A fingertip on the front of a transfer switch moves this piece 4 mm up or down to choose automatic or manual, and it should also close the slot that it moves in. The slot is 8 mm high and 3.7 mm wide; the 4 x 3 mm lever of a slide switch, which it has to move, lies 5.35 mm to one side of the slot's middle and reaches 3.5 mm forward from the switch's face. Measured forward from that face, the curved front cap's inner side is at 5.6 mm by the slot and 4.8 mm at 8 mm below its middle, and its outer side is at 7.2 mm; a 5 mm lamp stands 10.4 mm above the slot's middle and 4.9 mm toward the lever's side, a partition lies 1.8 mm from the slot's middle on the other side, and 100,000 are wanted a year.

Slot and lever are not in line, so the piece is a flat plate with a fingerpiece in front and a socket behind, 5.35 mm apart. It is one small moulding in flame-retardant PA6, which is tough enough for a press fit.

The socket is 3.9 x 2.9 mm inside and 2.8 mm deep. It grips the 4 x 3 mm lever with 0.1 mm of squeeze, inside walls of 1.25 mm.

The shutter is 12 mm high: 8 mm of slot plus 4 mm of travel, so the slot's full height is only just covered. At each end of travel the shutter's edge is level with the slot's, with no overlap, so any error in size or travel can open a slit there. It is 3.4 mm wide, which clears the partition and the lamp but leaves slits of up to 0.25 mm at the slot's sides. Being 1.2 mm thick, it just passes behind the curved cap. To overlap the slot by 0.5 mm at each end of travel, it must become 13 mm high, and 1 mm thick so that its lower end still clears the cap: its front is then 4.5 mm from the switch's face, and the cap's inner side about 4.7 mm at that end.

The fingerpiece is 3.2 mm square, which leaves 0.25 mm at each side of the slot and 0.4 mm at the ends of travel. It stands about 1.3 mm out of the cap.

The model, in CadQuery:

```python
"""Knob. Sits on the switch's lever and shuts the slot from behind; drawn facing +z, with x up and y across the case, toward the lever.
The origin is behind the fingerpiece's middle, on the plate's back, 3.5 mm in front of the switch's face."""

import cadquery as cq

DRAFT = 0.5
KNOB_X = 11.8
BOARD_X = 12.1
BOARD_T = 1.6
BOARD_TOP = BOARD_X + BOARD_T

lever = BOARD_TOP + 3.45 - KNOB_X

plate = (
    cq.Workplane("XY")
    .center(0, 0.1)
    .rect(12, 3.4)
    .extrude(1.2)
    .union(cq.Workplane("XY").box(6.4, lever + 2.7, 1.2, centered=(True, False, False)))
)
socket = cq.Workplane("XY").center(0, lever).rect(6.4, 5.4).rect(3.9, 2.9).extrude(-2.8)
grip = cq.Workplane("XY").workplane(offset=1.2).rect(3.2, 3.2).extrude(5 - 1.2, taper=DRAFT)

knob = plate.union(socket).union(grip)

result = knob
```
